A welding robot carries a 15 kg wire spool on its side. The spool turns on a bought hub with a built-in brake, and this part holds the hub on the robot. Distances are from the mounting face.

- Mounting: an upright 8 mm steel bracket behind a 2 mm cover sheet. Both can be drilled as needed.
- Hub: a socket of 20 bore runs from 14 to 96, with an M10 stud, 16 long, standing in its far end.
- The hub's turning ring leaves a 45 mm round space about the axis between the mounting face and the socket. Everything else, screw heads included, must fit in it.
- Load: 200 N downward at 58.5.
- The spool is changed daily; the spindle stays on. 200 needed a year.

Two sizes come straight from the hub: a 19.9 shank for its 20 socket, and an M10 thread 20 deep in the end for its stud. The shank ends at 96, where the socket does.

The foot has to live in a 45 mm circle, so the flange is 44 across and 6 thick. Three M6 screws on a 33 circle put their heads within a radius of 21.5, and they end 12 above the mounting face, 2 short of the socket.

The spool bends the shank at the flange with 200 N × 52.5 mm = 10.5 N m. On a 19.9 round that is 14 MPa, so aluminium is ample, and it can stay bare in the workshop air. The worst screw pulls about 0.5 kN.

The piece is round throughout, so it is turned from bar, then drilled and tapped.

The model, in CadQuery:

```python
"""Reel spindle."""

import math
import cadquery as cq

LEAD_IN = 0.5  # chamfer of seats and turned edges
DRILL_POINT = 140
PITCH = {3: 0.5, 4: 0.7, 5: 0.8, 6: 1, 8: 1.25, 10: 1.5, 12: 1.75, 14: 2, 16: 2}  # ISO 261, coarse
TAP_DRILL = {3: 2.5, 4: 3.3, 5: 4.2, 6: 5, 8: 6.8, 10: 8.5, 12: 10.2, 14: 12, 16: 14}
CLEAR = {3: 3.4, 4: 4.5, 5: 5.5, 6: 6.6, 8: 9, 10: 11, 12: 13.5, 16: 18}  # ISO 273, medium; for M16 that would be 17.5


def tapped(d, thread):
    """The metal that a blind tapped hole takes away, its mouth at the origin."""
    r = TAP_DRILL[d] / 2
    deep = thread + 3 * PITCH[d]  # how deep the full diameter is drilled
    tip = r / math.tan(math.radians(DRILL_POINT / 2))
    return (
        cq.Workplane("XZ")
        .polyline([(0, -deep - tip), (r, -deep), (r, -thread), (d / 2, -thread), (d / 2, 0.01), (0, 0.01)])
        .close()
        .revolve(360, (0, 0), (0, 1))
    )


SPINDLE_D, SPINDLE_FLANGE, SPINDLE_CIRCLE, SPINDLE_LENGTH = 20, 6, 33, 96  # its screws lie inside the spool's hub

flange = cq.Workplane("XY").circle(44 / 2).extrude(SPINDLE_FLANGE).edges("%CIRCLE").chamfer(LEAD_IN)
spindle = (
    cq.Workplane("XY")
    .circle((SPINDLE_D - 0.1) / 2)
    .extrude(SPINDLE_LENGTH)
    .faces(">Z")
    .edges()
    .chamfer(LEAD_IN)
)

result = (
    flange.union(spindle)
    .copyWorkplane(cq.Workplane("XY", origin=(0, 0, SPINDLE_FLANGE)))
    .polarArray(SPINDLE_CIRCLE / 2, 0, 360, 3)
    .hole(CLEAR[6])
    .cut(tapped(10, 20).translate((0, 0, SPINDLE_LENGTH)))
)
```
